When a gripper is pressed down on a flat part with up to 50 N, this fixed piece stops the part before the jaws close on its edges. It bolts to the front of an aluminium base, which has M5 threads at ±15.2 and ±35.4 mm from the centre, 4.5 mm above the underside, and 3 mm dowels standing out 3.5 mm at ±44 mm, 6.75 mm up. The gripped part's rear face lies 17.25 mm ahead of the base, and it must be caught 1 to 2 mm behind that, nearer the base, at two places well apart; the closing jaws then push it forward into their notches. The jaws close to 58.1 mm each side of the centre, and their arms pass 19 mm above the underside. Parts strike it about two million times a year, indoors; 300 pieces a year.

Repeated contact at two small places calls for steel rather than aluminium, so this is C45 flat bar, milled and zinc-plated. The price is mass: about 150 g.

The bar is 13.8 mm thick and carries two 8 × 8 mm lugs, 2 mm high, on 85 mm centres. Their faces stand 15.8 mm ahead of the base, 1.45 mm short of the gripped part. At 25 N a lug the pressure is under 1 MPa.

The 13.5 mm height leaves 5.5 mm under the arms, and the 114.5 mm length leaves 0.85 mm at each closed jaw.

A round hole and a slot take the dowels, so an error in their pitch cannot jam the plate. The M5 heads sink into 10 mm counterbores. These break through the underside by 0.5 mm and nick the lugs, which still keep most of their faces.

CAD program (OpenSCAD, mm):

```openscad
// Locating plate. y = 0 is the face that bears on the base block.

$fn = 96;
eps = 0.01;

M5_CLEAR = 5.5;  // ISO metric coarse: clearance hole
DRILL_POINT = 140;
MOUTH = 0.3;  // lead-in at threads and fitting holes
EDGE = 0.3;  // broken edges
DOWEL_REAMED = 4.9;
DOWEL_SLIP = 3.03;
REAM_STOCK = 0.2;  // a dowel hole is drilled so much smaller and deeper
REAM_ROOM = 0.6;
SLOT_PLAY = 1;  // a dowel's slot takes up the error of the pitch
SLOT_DEEP = 4;
M5_HEAD_ROOM = 10;  // counterbore for ISO 4762 M5
SLAB_T = 13.5;
BASE_DOWEL_X = 44;  // the base's dowels, each side of the centre
PLATE_W = 114.5;
PLATE_T = 13.8;
PLATE_SCREW_X = [15.2, 35.4];
PLATE_SCREW_Z = 4.5;
PLATE_SINK = 5;
LUG_X = 42.5;
LUG_W = 8;
LUG_H = 8;
LUG_OUT = 2;
LUG_BEVEL = 0.5;
SIDES = [1, -1];

function point_length(d) = d / 2 / tan(DRILL_POINT / 2);

// A bar along x, from y = 0 to the front, with its top front edge bevelled.
module bar(w, t, h, bevel)
    rotate([90, 0, 90])
        linear_extrude(w, center = true)
            polygon([[-t, 0], [0, 0], [0, h], [-t + bevel, h], [-t, h - bevel]]);

// A flat-bottomed or through hole, down from z = 0.
module bore(d, deep)
    translate([0, 0, -deep])
        cylinder(d = d, h = deep + eps);

// The lead-in of a hole.
module lead_in(d)
    translate([0, 0, -MOUTH])
        cylinder(r1 = d / 2, r2 = d / 2 + MOUTH + eps, h = MOUTH + eps);

// A hole that ends in the drill's point.
module blind_hole(d, deep)
    rotate_extrude()
        polygon([[0, -deep - point_length(d)], [d / 2, -deep], [d / 2, eps], [0, eps]]);

// Reamed for the dowel, with the drill's room for air and chips below.
module dowel_hole(d, reamed = DOWEL_REAMED) {
    bore(d, reamed);
    lead_in(d);
    blind_hole(round(d * 10) / 10 - REAM_STOCK, reamed + REAM_ROOM);
}

// Draws a round cutter out along x.
module slotted()
    hull()
        for (side = SIDES)
            translate([side * SLOT_PLAY / 2, 0, 0])
                children();

module dowel_slot(d, deep = SLOT_DEEP) {
    slotted() bore(d, deep);
    slotted() lead_in(d);
}

module screw_hole() {
    bore(M5_CLEAR, LUG_OUT + PLATE_T + eps);
    bore(M5_HEAD_ROOM, LUG_OUT + PLATE_SINK);
}

difference() {
    union() {
        bar(PLATE_W, PLATE_T, SLAB_T, EDGE);
        for (side = SIDES)
            translate([side * LUG_X, 0, 0])
                bar(LUG_W, PLATE_T + LUG_OUT, LUG_H, LUG_BEVEL);
    }

    for (x = PLATE_SCREW_X, side = SIDES)
        translate([side * x, -PLATE_T - LUG_OUT, PLATE_SCREW_Z])
            rotate([90, 0, 0])
                screw_hole();

    // For two dowels of another piece: a round hole, and a slot that points at it.
    translate([BASE_DOWEL_X, 0, SLAB_T / 2])
        rotate([-90, 0, 0])
            dowel_hole(DOWEL_SLIP);
    translate([-BASE_DOWEL_X, 0, SLAB_T / 2])
        rotate([-90, 0, 0])
            dowel_slot(DOWEL_SLIP);
}
```
